Four slim pylons hold up the lift of a warehouse robot. Each has two upright posts, and cables run in the hollow between them. Design the sheet that closes one face of a pylon. Six of the eight faces get it; the other two carry a stop button and have a sheet of their own.

- Radii are from the robot's vertical axis. The posts are aluminium bars, 40 wide and 10 thick, 210 tall, centred at radii 157 and 320.
- A laser sensor on that axis sees the pylon edge-on. To hide little, the whole pylon may be at most 18 thick, measured over everything that stands out of it.
- The posts carry the lift. They stand between two flat plates, which are screwed to their ends and also cover the sheet's upper and lower edges. The sheet ties them together, and must stand a 50 N push by hand without pinching a 6 mm cable.
- It is in plain view, white like the rest, and never needs to come off.

Yearly need: 900.

The sensor sets the thickness. Two 1.5 mm skins on 10 mm posts make a pylon 13 mm thick, and 16.6 over the rivet heads, inside the limit of 18.

Between the posts the sheet spans 123 mm. A 50 N push with a fingertip bends it by about 0.6 mm in the middle and 2 mm at its free upper or lower edge, and the hollow has 4 mm to spare round a 6 mm cable.

The skin is a flat rectangle, 203 by 209 mm, flush with the posts' outer edges. It needs no bends, only laser cutting, tumbling to take off the burr, and powder coating. Since it never comes off, it is riveted: five 3.2 mm holes along each post, 40 mm apart and 12.5 mm in from the edge. One rivet passes through both skins and the post between them, which halves the number of rivets. The holes are symmetrical, so the same piece fits either face of a pylon.

The skin is 1 mm shorter than the posts. Powder coat and cutting tolerance can add about 0.25 mm to its height, so that with a skin of the full 210 mm the plates would sit on its edges and not on the posts. At 209 mm, with the holes centred, it leaves 0.5 mm at each end for them. The designer of the two sheets with a stop button is asked for the same height, as they stand between the same plates.

CAD program (FreeCAD, mm):

```python
"""Pylon skin, laid flat: x is the radius from the robot's axis, y the height above the posts' feet."""

import FreeCAD as App
import Part
from FreeCAD import Vector

PYLON_IN = 137
PYLON_OUT = 340
PYLON_H = 210
SKIN_T = 1.5
SKIN_GAP = 0.5  # free at each end, so that the plates sit on the posts and not on the coated skin
RIVETS = 5
RIVET_PITCH = 40
RIVET_EDGE = 12.5
RIVETS_R = (PYLON_IN + RIVET_EDGE, PYLON_OUT - RIVET_EDGE)
RIVET_ZS = [PYLON_H / 2 + (k - (RIVETS - 1) / 2) * RIVET_PITCH for k in range(RIVETS)]

skin = Part.makeBox(PYLON_OUT - PYLON_IN, PYLON_H - 2 * SKIN_GAP, SKIN_T, Vector(PYLON_IN, SKIN_GAP, 0))
holes = [Part.makeCylinder(1.6, SKIN_T + 2, Vector(r, z, -1)) for r in RIVETS_R for z in RIVET_ZS]
skin = skin.cut(holes)

result = skin
Part.show(result)
```
